A gear motor stands upright between two plates in a model oil pump. This part closes the top, ties the plates together and helps to stop the gearbox from turning.

Sizes in mm from the middle of the gearbox's top, x along the model, y along the output shaft:

- The gearbox's lug stands up at the middle, 5.2 in x, 2.8 in y and 5 high.
- The plates are 2.5 thick, 25 wide in x, with middles at y ±10.65 and tops level with the gearbox. Each has a slit 1.5 wide and 5 deep in the middle of its top edge, in which a 2.3 screw cuts its thread.
- The stalled motor gives 0.04 N·m about y. A peg 22.2 below the gearbox's top takes the other half of the couple.
- Crank pins pass at y ±14.6.
- 20,000 a year.

The couple is small: 40 N·mm over some 23 mm, from the peg to the middle of this cap, puts 1.7 N on the lug. A 2.5 mm plywood plate carries that easily, and laser cutting gives the slot and both holes in one pass.

The slot is 5.5 x 3.1 mm, 0.3 mm over the lug, because the lug only passes through and has to drop in by hand. Two 2.6 mm holes, 21.3 mm apart, stand over the slits in the plates.

Along the model the cap matches the plates at 25 mm. Across it is 27 mm, which leaves 1.5 mm of wood outside each screw hole and still clears the passing crank pins by 1.1 mm. Going wider would spend that clearance. The corners have 1.5 mm radii.

The part in CadQuery (millimetres):

```python
"""Tower cap."""

import cadquery as cq

PLY = 2.5  # as gauged: each batch, 2.3 to 2.7 thick, is cut to its own figure, and a kit comes from one batch
CUT_PLAY = 0.3  # of a cut hole round what only passes through it
SCREW_CLEAR = 2.6
TOWER_W = 25
CAP_W, CAP_CORNER = 27, 1.5
BOX_T = 18.8
LUG_W = 5.2
LUG_T = 2.8
TOWER_Y = (BOX_T + PLY) / 2

cap = (
    cq.Workplane("XY")
    .box(TOWER_W, CAP_W, PLY, centered=(True, True, False))
    .edges("|Z")
    .fillet(CAP_CORNER)
    .cut(cq.Workplane("XY").rect(LUG_W + CUT_PLAY, LUG_T + CUT_PLAY).extrude(PLY))
    .cut(
        cq.Workplane("XY")
        .pushPoints([(0, -TOWER_Y), (0, TOWER_Y)])
        .circle(SCREW_CLEAR / 2)
        .extrude(PLY)
    )
)

result = cap
```
